- Mounts the axle ends of two upper suspension links on a crawler's rear gear case. 200 a year.
- Datum: axle centre; x toward the skid, y along the axle, z toward the ground.
- The case offers a flat at z = -14.2, 14.6 mm wide in y including its long edges, which are rounded to 1 mm, with straight sides from x = -4.5 to 4.7. Two M1.4 threads lie at x = -2, y = ±5.7, for 5 mm screws that should enter 3.5 mm.
- A gear cover from x = 4.7 to 10 reaches to z = -14.0 and must draw off along x with the riser in place.
- Each link ends on a ball 5.2 mm wide, clamped by an M1.4 x 8 screw along y to a face at y = ±6.4. The normal position is x = 5.6, z = -19.6; owners want one other position ahead of it and one behind.
- Load: up to 10 N along each link, pulling on one side and pushing on the other. Grit.

Links that pull against each other try to twist the riser off its two small screws: 10 N x 18 mm = 180 N mm. The screws' clamping holds it: tightened to 0.04 N m, each presses with about 140 N, and at a friction of 0.15 the two resist 2 x 0.15 x 140 N x 5.7 mm = 240 N mm. Two ribs, 9 mm long and 1.4 mm high, locate the riser on the sides of the case with 0.05 mm of play; past the rounded edges they face 0.4 mm of straight side. They don't take the twist: if the riser slips and turns about its screws, the end of one rib touches the case after 0.4 degrees, which only nudges the riser sideways. Its holes meet the screws after 0.5 degrees, with up to 16 N on each, and the ribs would jam on both sides of the case only after 0.6 degrees.

The riser is milled from 6061 in two set-ups, from the case's side and from the opposite side, and anodised black. Its link threads are tapped in a jig.

The foot is 2.5 mm thick and ends at x = 4.5, clear of the cover. The screw heads are sunk to leave 1.5 mm under them, which gives the 3.5 mm of thread. The block runs on to x = 10.6 alongside the cover, 0.2 mm from it, so the cover still slides off.

Each side has three threads 2.8 mm apart, which let the owner change the axle's tilt. The 8 mm screws enter 2.8 mm past the ball, and 5 mm of solid metal stays between opposite holes.

CAD program (build123d, mm):

```python
"""Link riser."""

from build123d import *

Y = Vector(0, 1, 0)
Z = Vector(0, 0, 1)
SIDES = (1, -1)
ON_BASE = (Align.CENTER, Align.CENTER, Align.MIN)
M1_4 = (1.4, 0.3)
CLEAR_D = 1.5  # clearance hole for M1.4
HEAD_SEAT_D = 2.9
BALL_W = 5.2
UPPER_SCREW_L = 8
CASE_BOTTOM = -14.2
CASE_HALF = 7.3
MOUNT_SCREW_X, MOUNT_SCREW_Y, MOUNT_RIB, MOUNT_RIB_H, MOUNT_PLAY = -2, 5.7, 1.5, 1.4, 0.05
PLATE_T = 3
PLATE_R = 1
PLATE_BOTTOM = CASE_BOTTOM - PLATE_T
RISER_LUG, RISER_PITCH, RISER_X, RISER_BOTTOM, RISER_FOOT_X, RISER_FOOT_T = (5.6, 6.4, -19.6), 2.8, (0.6, 10.6), -22, (-4.5, 4.5), 2.5


def both(spots):
    """These points and their mirror images on the other side of the vehicle."""
    return [(x, s * y, z) for x, y, z in spots for s in SIDES]


def bore(spots, way, d, depth):
    with Locations(*[Plane(spot, z_dir=way) for spot in spots]):
        Cylinder(d / 2, depth, align=ON_BASE, mode=Mode.SUBTRACT)


def tap_drill(thread):
    return round(thread[0] - thread[1], 2)


def blind_depths(thread, engaged):
    """How deep the thread and its core hole go for a screw that enters this far."""
    return engaged + 1.6 * thread[1], engaged + 3.2 * thread[1]


def tapped(spots, way, thread, engaged):
    threaded, drilled = blind_depths(thread, engaged)
    bore(spots, way, thread[0], threaded)
    bore(spots, way, tap_drill(thread), drilled)


MOUNT_SEAT = 1.5
MOUNT_SCREWS = both([(MOUNT_SCREW_X, MOUNT_SCREW_Y, CASE_BOTTOM)])


def saddle(x_from, x_to):
    """Two ribs that locate a mount on the gear case, and the sunk holes for its screws."""
    with Locations(*both([(x_from, CASE_HALF + MOUNT_RIB / 2 + MOUNT_PLAY, CASE_BOTTOM)])):
        Box(x_to - x_from, MOUNT_RIB, MOUNT_RIB_H, align=(Align.MIN, Align.CENTER, Align.MIN))
    bore(MOUNT_SCREWS, -Z, CLEAR_D, PLATE_T)
    bore([(x, y, PLATE_BOTTOM) for x, y, z in MOUNT_SCREWS], Z, HEAD_SEAT_D, MOUNT_SEAT)


RISER_HOLES = [(RISER_LUG[0] + k * RISER_PITCH, RISER_LUG[1], RISER_LUG[2]) for k in (-1, 0, 1)]
RISER_ENGAGED = UPPER_SCREW_L - BALL_W

with BuildPart() as riser:
    with Locations((RISER_FOOT_X[0], 0, CASE_BOTTOM)):
        Box(RISER_FOOT_X[1] - RISER_FOOT_X[0], 2 * (CASE_HALF + MOUNT_RIB + MOUNT_PLAY), RISER_FOOT_T, align=(Align.MIN, Align.CENTER, Align.MAX))
    with BuildSketch(Plane.XY.offset(CASE_BOTTOM)):
        with Locations((sum(RISER_X) / 2, 0)):
            RectangleRounded(RISER_X[1] - RISER_X[0], 2 * RISER_LUG[1], PLATE_R / 2)
    extrude(amount=RISER_BOTTOM - CASE_BOTTOM)
    saddle(*RISER_FOOT_X)
    for s in SIDES:
        tapped([(x, s * y, z) for x, y, z in RISER_HOLES], -s * Y, M1_4, RISER_ENGAGED)

result = riser.part
```
